Where a cable leaves a motor, its wires lie in an open pocket. This part closes the pocket and holds the cable. The datum is the point on the flat pad where the cable comes in; distances run along the cable into the motor.
- The pad is 19 mm long and 12.6 mm wide.
- The cable lies half sunk in the pad, in a rubber sleeve 8.4 mm across over the first 4 mm, then a 9 mm collar to 5 mm.
- The rubber's flat rim covers the pad's edge, 0.8 mm thick, and seals when squeezed by about a fifth. Overtightening must not crush it.
- A small connector lies from 6.3 to 13.8 mm and stands 4.1 mm above the pad.
- Two 2.2 mm screws, in lugs level with the pad: at 13.5 mm, 8.6 mm to the left, and at 4 mm, 8.6 mm to the right, looking along the cable into the motor with the pad facing up.
- Height available is 11 mm. 8,000 a year.

It is a small hood with a seal, a grip and two screw points, which one moulding gives without further work. I use glass-filled PBT, in a simple two-plate mould.

The hood is 7 mm high with 1.6 mm walls. That leaves 5.4 mm inside, enough to clear the connector by 1.3 mm. At the cable's end a half-round saddle of 8 mm closes on the 8.4 mm sleeve and grips it.

The seal must not depend on how hard someone turns a screw. So the underside is recessed by 0.65 mm over the pad's outline, while two ears outside it rest directly on the screw points. When the ears touch, the 0.8 mm rim is squeezed by 19 % and no further.

The ears are 2 mm thick with 2.4 mm holes. They stand diagonally, one near the cable and one near the far end, so that two screws press the whole rim.

The model, in CadQuery:

```python
"""Outlet cover."""

import math
import cadquery as cq

DRAFT = 0.6
OUTLET_L, OUTLET_W, OUTLET_R, OUTLET_WALL, HOOD_H = 19, 12.6, 4, 1.6, 7
EAR_D, EAR_T, EARS = 6, 2, ((13.5, 8.6), (4, -8.6))
SADDLE_D = 8
SADDLE_L = 4
POCKET_SPAN = (SADDLE_L, OUTLET_L - OUTLET_WALL)
GASKET_GAP = 0.65


def outlet_outline():
    """The outline that a cable outlet's pad and cover share; x runs back from the cable's end."""
    return (
        cq.Sketch()
        .push([(OUTLET_L / 2, 0)])
        .rect(OUTLET_L, OUTLET_W)
        .reset()
        .vertices(">X")
        .fillet(OUTLET_R)
        .reset()
    )


def outlet_pocket(span=POCKET_SPAN):
    """The room for the wires behind the grommet."""
    length = span[1] - span[0]
    return (
        cq.Sketch()
        .push([(span[0] + length / 2, 0)])
        .rect(length, OUTLET_W - 2 * OUTLET_WALL)
        .reset()
        .vertices(">X")
        .fillet(min(OUTLET_R - OUTLET_WALL, length / 4))
        .reset()
    )


def cover_room():
    """The hollow of an outlet cover."""
    saddle = cq.Workplane("YZ").circle(SADDLE_D / 2).extrude(SADDLE_L + 0.5)
    gasket = cq.Workplane("XY").box(OUTLET_L, OUTLET_W, GASKET_GAP, centered=(False, True, False))
    return (
        cq.Workplane("XY")
        .placeSketch(outlet_pocket())
        .extrude(HOOD_H - OUTLET_WALL, taper=DRAFT)
        .faces(">Z")
        .edges("not <X")
        .fillet(1)
        .union(saddle)
        .union(gasket)
    )


cover = (
    cq.Workplane("XY")
    .placeSketch(outlet_outline())
    .extrude(HOOD_H, taper=DRAFT)
    .faces(">Z")
    .edges("not <X")
    .fillet(2.6)
)
for along, across in EARS:
    ear = (
        cq.Workplane("XY")
        .center(along, across - math.copysign(2, across))
        .slot2D(4 + EAR_D, EAR_D, 90)
        .extrude(EAR_T, taper=DRAFT)
    )
    cover = cover.union(ear)
cover = cover.cut(cover_room())
cover = cover.cut(cq.Workplane("XY").pushPoints(EARS).circle(1.2).extrude(EAR_T))

result = cover
```
